A pallet shuttle's axles drop into its side walls through slots that are open at the top. Once the load strip lies over a slot, this part must close what the axle does not need. Datum: underside of the load strip, middle of the slot.

- Slot: 56 mm wide, in a wall 4 mm thick.
- Axle: 46 mm in diameter. Its centre is 45 mm down and 2.3 mm to one side with the shuttle lowered, and 90 mm down with it raised.
- A guard disc of 122 mm diameter rides on the axle, just outside the wall. With the shuttle raised, no more than 12 mm of slot may show above it.
- The part comes and goes with the load strip, and carries no load.
- 1,600 a year.

With the shuttle raised, the disc's top edge is 90 - 61 = 29 mm below the strip. The filler has to come down to at least 17 mm, yet clear the axle when that is at its highest.

An arch does both. Its radius is 28 mm about a point 47 mm down, so its crown is 19 mm below the strip and 10 mm of slot shows at most. The lowered axle sits a little off the arch's centre and still has nearly 2 mm all round. Beside the arch, two narrow legs reach 32 mm down.

The plate is 54 mm wide, 1 mm less than the slot on each side, so that it drops in with the strip. It is 4 mm S235, flush with the wall. Laser cutting gives the whole shape in one step. It is then welded under the load strip and coated with it.

The part in build123d (millimetres):

```python
"""Slot filler. y points up, and the load strip's underside is at y = 200; x = 0 is the middle of the slot."""

from build123d import *

BODY_H = 168
SHELL = 4  # as thick as the side wall
STRIP_Z = 200
AXLE_SLOT_W = 56
FILLER_Z = 153


def outline(points):
    """A closed outline; a third number rounds that corner."""
    with BuildSketch() as sketch:
        with BuildLine():
            Polyline([p[:2] for p in points], close=True)
        make_face()
        for p in points:
            if len(p) > 2:
                fillet(sketch.vertices().sort_by_distance((*p[:2], 0))[0], p[2])
    return sketch.sketch


def circles(d, at=((0, 0),)):
    with BuildSketch() as sketch:
        with Locations(*at):
            Circle(d / 2)
    return sketch.sketch


def raised(sketch, low, high, plane=Plane.XY, mode=Mode.ADD):
    extrude(plane.offset(low) * sketch, high - low, dir=plane.z_dir, mode=mode)


def cut(sketch, low, high, plane=Plane.XY):
    raised(sketch, low, high, plane, Mode.SUBTRACT)


half = AXLE_SLOT_W / 2 - 1
with BuildPart() as part:
    raised(outline([(-half, BODY_H), (half, BODY_H), (half, STRIP_Z), (-half, STRIP_Z)]), 0, SHELL)
    cut(circles(AXLE_SLOT_W, [(0, FILLER_Z)]), 0, SHELL)

result = part.part
```
